We need the central body of a two-finger gripper. Measure z from the motor's mounting face toward the fingers, and y in the direction of opening. The NEMA 17 motor has a 22 x 2 mm pilot, M3 threads 31 mm apart and a lead screw 35 mm long. On it slides a nut of 16.8 x 27 x 12 mm, which must not turn and is to stop with its middle at z = 30.3. Four 4 mm pins are the fingers' pivots, at (y, z) = (±31, 20) and (±19, 36). The outer links have necks and levers 10 mm wide that reach in to the nut; all other links straddle the body with 24 mm between their cheeks. Each lever drives the nut by a 4 mm pin, 16 mm long, which is pressed into the lever from the side once that is in place, at (y, z) = (±11.1, 29.3). A tubular cover, 75 mm outside and 71 inside, ends at z = 2.5, and four M4 screws on 52 x 20 mm pull the body against it. The nut thrusts with 470 N. 30 a year.

Motor, nut and pivots have to stay in line, so one piece holds them all. It is turned from 6061, then milled in three set-ups, and the pivots are reamed in a jig. Black anodising follows, with the pivots' holes plugged, since its skin would narrow them.

A 75 mm disc carries the motor and the screws, whose heads are sunk. From it rises a palm 23.8 mm wide, 0.1 mm clear of the links on each side. Its sloping edges run 5 mm outside the pivots.

The nut slides in a pocket 17 mm wide, which keeps it from turning and leaves walls of 3.4 mm. The pocket is 32 mm long so that the cutter's round corners clear the nut. Its floor, at z = 36.3, is the stop for open fingers and lies 1.3 mm beyond the screw's end. Slots 10.2 mm wide let the levers in. The pivot pins are pressed into 3.98 mm holes.

The part in CadQuery (millimetres):

```python
"""Gripper body. Carries the motor on one side and the four pivots in its palm; the nut slides in its pocket, and stops on the floor when the fingers are open.
Here z starts 41 mm behind the motor's mounting face: the brief's z = 0 is at 41."""

import math
import cadquery as cq

CATCH_D = 4
CATCH_HOLE = CATCH_D - 0.02
LEAD = 0.5
GRIP_D = 75
GRIP_WALL = 2
GRIP_FACE = 56
GRIP_LAP = 2.5
GRIP_MOTOR_HOLES = 31
GRIP_PILOT = (22, 2)
GRIP_DECK = 41
TIE_RODS = (52, 20)
TIE_SEAT, MOTOR_SCREW_SEAT = GRIP_FACE - 4.5, GRIP_FACE - 3  # floors of the counterbores
PALM_W, PALM_TOP, PALM_RIM, PALM_BLEND, SIDE_PLAY = 24, 82, 5, 4, 0.2
NECK_W = 10
OUTER_PIVOT, PIVOT_SHIFT = (31, 61), (-12, 16)  # y and z; from each outer pivot of the parallelogram to its inner one
INNER_PIVOT = tuple(a + b for a, b in zip(OUTER_PIVOT, PIVOT_SHIFT))
LINK_SHUT, LINK_ANGLE, LINK_OPEN = -5, 48, 51  # the links' lean, outward: shut, while the levers' pins are pressed in, and with the fingers 90 apart
LINK_MID = (LINK_SHUT + LINK_OPEN) / 2
LEVER_L = 22
NUT = (17, 27, 12)
NUT_ROOM = 32
LEVER_ROOM = (11, 47)
POCKET_R = 4.25
CLEAR = {3: 3.4, 4: 4.5, 5: 5.5, 6: 6.6, 8: 9, 10: 11}

GRIP_LAP_D = GRIP_D - 2 * GRIP_WALL - 0.7


def nut_height(angle):
    """Where the nut's middle stands when the links lean by this angle."""
    return OUTER_PIVOT[1] + LEVER_L * math.sin(math.radians(angle - LINK_MID))


PIN_ANGLE = math.radians(180 + LINK_MID - LINK_ANGLE)
PIN_WINDOW = (OUTER_PIVOT[0] + LEVER_L * math.cos(PIN_ANGLE), OUTER_PIVOT[1] + LEVER_L * math.sin(PIN_ANGLE))
NUT_FLOOR = nut_height(LINK_OPEN) + NUT[2] / 2


def palm_slope():
    """The two ends of the palm's slanting edge, which runs past both pivots."""
    length = math.hypot(*PIVOT_SHIFT)
    way_y, way_z = PIVOT_SHIFT[0] / length, PIVOT_SHIFT[1] / length
    y, z = OUTER_PIVOT[0] + way_z * PALM_RIM, OUTER_PIVOT[1] - way_y * PALM_RIM
    return [(y + way_y * (end - z) / way_z, end) for end in (GRIP_FACE + PALM_BLEND, PALM_TOP)]


r, lap, half, (low, high) = GRIP_D / 2, GRIP_LAP_D / 2, (PALM_W - SIDE_PLAY) / 2, palm_slope()

body = (
    cq.Workplane("XZ")
    .polyline([
        (0, GRIP_DECK),
        (lap - LEAD, GRIP_DECK),
        (lap, GRIP_DECK + LEAD),
        (lap, GRIP_DECK + GRIP_LAP),
        (r, GRIP_DECK + GRIP_LAP),
        (r, PALM_TOP),
        (0, PALM_TOP),
    ])
    .close()
    .revolve(360, (0, 0, 0), (0, 1, 0))
)

# the palm
beside_palm = (
    cq.Workplane("XZ", origin=(0, GRIP_D, 0))
    .pushPoints([(half + r, GRIP_FACE + r), (-half - r, GRIP_FACE + r)])
    .rect(GRIP_D, GRIP_D)
    .extrude(2 * GRIP_D)
    .edges("|Y")
    .fillet(PALM_BLEND)
)
slope = cq.Workplane("YZ").polyline([low, (low[0], high[1]), high]).close().extrude(r, both=True)
body = body.cut(beside_palm).cut(slope).cut(slope.mirror("XZ"))

# room for the nut, the levers and the motor's pilot
nut_pocket = (
    cq.Workplane("XY", origin=(0, 0, GRIP_DECK))
    .rect(NUT[0], NUT_ROOM)
    .extrude(NUT_FLOOR - GRIP_DECK)
    .edges("|Z")
    .fillet(POCKET_R)
)
lever_y = LEVER_ROOM[0] + GRIP_D / 4
lever_slots = (
    cq.Workplane("XY", origin=(0, 0, LEVER_ROOM[1]))
    .pushPoints([(0, lever_y), (0, -lever_y)])
    .rect(NECK_W + SIDE_PLAY, GRIP_D / 2)
    .extrude(PALM_TOP)
    .edges("|Z")
    .fillet(POCKET_R)
)
pilot = cq.Workplane("XY", origin=(0, 0, GRIP_DECK)).circle(GRIP_PILOT[0] / 2).extrude(GRIP_PILOT[1] + 0.5)
body = body.cut(nut_pocket).cut(lever_slots).cut(pilot)

# pivots
pivots = (
    cq.Workplane("YZ")
    .pushPoints([(side * y, z) for side in (1, -1) for y, z in (OUTER_PIVOT, INNER_PIVOT)])
    .circle(CATCH_HOLE / 2)
    .extrude(half + 1, both=True)
)
pin_window = cq.Workplane("YZ").center(*PIN_WINDOW).circle(CLEAR[4] / 2).extrude(half + 1)  # the lever's pin is pressed in through here
body = body.cut(pivots).cut(pin_window).cut(pin_window.rotate((0, 0, 0), (0, 0, 1), 180))

# motor screws and tie rods
body = (
    body.copyWorkplane(cq.Workplane("XY", origin=(0, 0, PALM_TOP)))
    .rarray(GRIP_MOTOR_HOLES, GRIP_MOTOR_HOLES, 2, 2)
    .cboreHole(CLEAR[3], 6, PALM_TOP - MOTOR_SCREW_SEAT)
)
body = (
    body.copyWorkplane(cq.Workplane("XY", origin=(0, 0, GRIP_FACE)))
    .rarray(*TIE_RODS, 2, 2)
    .cboreHole(CLEAR[4], 8, GRIP_FACE - TIE_SEAT)
)

result = body
```
